A needle must be fixed to the tip of a thin steel arbor, in full view behind glass. It is set once, at the works, by turning it to zero and pushing it home. Heights are from the bulkhead, with the arbor at its rearmost; it can move 0.3 mm forward.

- Arbor tip: 0.77 mm across, ends at 32.2; its last 0.2 mm tapers to 0.57 mm.
- A fixed stem round the arbor ends at 30.0 and must not be touched.
- Needle: aluminium, 0.5 mm thick, rear face at 30.8, with a 5 mm eye and a 2.75 mm hole. It must not turn or rattle on this part.
- The needle's own weight asks 0.03 N mm of the grip.
- Glass at 35.5, which can sag by 1 mm under a hand.
- Black, with a neat front that hides arbor and eye.
- Push 40 N at most, so that the arbor isn't harmed.
- 3,000 a year, -5 to +50 °C.

One small piece has to grip a pivot, hold the needle and look finished. Black acetal does all three: it is springy enough for a push fit and can be formed with heat.

The hole is 0.75 mm, so it grips the arbor by 0.02 mm over a length of 1.5 mm, up to the tip's taper. That is ample for 0.03 N mm; the push should take about 35 N, still to be tested. The hole is blind and bottoms on the arbor's tip, which sets the needle's height without a gauge.

The head is 5.5 mm across and covers the eye. It has a brim and a low dome, and its top at 32.8 leaves 0.6 mm over the hole. With the arbor forward it is still 2.4 mm from the glass.

Below, a 2.6 mm spigot goes through the needle and stands 0.5 mm proud. It is hot-staked to a collar 3.3 mm wide and 0.3 mm high, on a pin that keeps the hole to size. The collar stays 0.5 mm clear of the stem.

CAD program (CadQuery, mm):

```python
"""Collet. Domed head with a brim; its spigot is hot-staked over under the needle's eye, on a pin that keeps the bore to size."""

import math

import cadquery as cq

NEEDLE_T = 0.5
NEEDLE_Z = 30.8
HEAD_D, HEAD_EDGE, HEAD_H, DOME_D, BRIM_H = 5.5, 0.4, 1.5, 4.4, 0.7
HEAD_Z = NEEDLE_Z + NEEDLE_T
SPIGOT_D = 2.6
STAKE_D = 3.3
STAKE_H = 0.3
COLLET_Z = NEEDLE_Z - STAKE_H
TIP_HOLE, TIP_Z = 0.75, 32.2  # 0.02 tight in acetal: a finger pushes it on until the arbor's tip bottoms
DOME_R = ((DOME_D / 2) ** 2 + (HEAD_H - BRIM_H) ** 2) / (2 * (HEAD_H - BRIM_H))
UNSTAKED_Z = NEEDLE_Z - STAKE_H * (STAKE_D**2 - TIP_HOLE**2) / (SPIGOT_D**2 - TIP_HOLE**2)
staked = True

end = [(SPIGOT_D / 2, NEEDLE_Z), (STAKE_D / 2, NEEDLE_Z), (STAKE_D / 2, COLLET_Z)] if staked else [(SPIGOT_D / 2, UNSTAKED_Z)]
half = math.asin(DOME_D / 2 / DOME_R) / 2
dome_mid = (DOME_R * math.sin(half), HEAD_Z + HEAD_H - DOME_R * (1 - math.cos(half)))

collet = (
    cq.Workplane("XZ")
    .moveTo(0, HEAD_Z + HEAD_H)
    .threePointArc(dome_mid, (DOME_D / 2, HEAD_Z + BRIM_H))
    .polyline(
        [(HEAD_D / 2, HEAD_Z + HEAD_EDGE), (HEAD_D / 2, HEAD_Z), (SPIGOT_D / 2, HEAD_Z),
         *end, (TIP_HOLE / 2, end[-1][1]), (TIP_HOLE / 2, TIP_Z), (0, TIP_Z)],
        includeCurrent=True,
    )
    .close()
    .revolve(360, (0, 0, 0), (0, 1, 0))
)

result = collet
```
